A pushrod turns a drone's tail flap through a lever fixed under it, and that lever is the part to design. The servo's arm is 24 mm long, and the flap should follow it degree for degree, 20 degrees each way. A stalled servo pushes with 12.5 N. The rod ends in a ball link held by an M2 screw. Taking the hinge line as datum, the flap's underside is 5.3 mm below it at the flap's nose, 1.2 mm behind the line, and rises aft by 3.7 degrees. The flap's top is 0.3 mm below the line and must stay unbroken. Cedar fills the first 11 mm of the flap, and foam the rest. 20 pieces a year are enough.

Equal angles ask for equal levers, so the eye sits 24 mm from the hinge line. It lies straight below it, which makes the travel the same both ways.

The lever is laser-cut from 2 mm plywood, which glues to cedar and foam better than a moulded plastic horn would. Its 2.1 mm hole takes the M2 screw, in a round end of 8 mm.

A tab from 5 to 19 mm behind the hinge goes up into the flap. It grips cedar first and then foam, and ends 1.1 mm below the flap's top. Shoulders reach 3 mm past the tab at each end, cut to the 3.7 degree slope, and rest on the underside. At the tab's root the load gives 12.5 x 19.4 = 243 N mm, or under 4 MPa.

The part in CadQuery (millimetres):

```python
"""Elevator horn. The hinge line runs through the origin, along z; x points forward and y down."""

import math
import cadquery as cq

GLUE = 0.1  # bond line
LEAF_T = 0.6
HINGE_GAP = 1.2  # on each side of the pin
HORN_R, HORN_T, HORN_TAB = 24, 2, (5, 19)  # the tab's ends, behind the hinge
HORN_SLOT_DEPTH = 4
ROD_D = 2
TAIL_T = 5
ELEVATOR_TAPER = 3.7  # degrees


def tan(degrees):
    return math.tan(math.radians(degrees))


face = LEAF_T / 2 + TAIL_T + HINGE_GAP * tan(ELEVATOR_TAPER)
foot = LEAF_T / 2 + TAIL_T - HORN_SLOT_DEPTH + GLUE
slope = ELEVATOR_TAPER

front, back = HORN_TAB
shoulder = lambda aft: (-aft, face - aft * tan(slope))
outline = [(-3, HORN_R + 2), (3, HORN_R - 2), shoulder(front - 3), shoulder(front), (-front, foot), (-back, foot), shoulder(back), shoulder(back + 3)]

result = (
    cq.Workplane("XY")
    .polyline(outline)
    .close()
    .extrude(HORN_T)
    .union(cq.Workplane("XY").center(0, HORN_R).circle(4).extrude(HORN_T))
    .faces(">Z")
    .workplane(origin=(0, HORN_R, 0))
    .hole(ROD_D + 2 * 0.05)
)
```
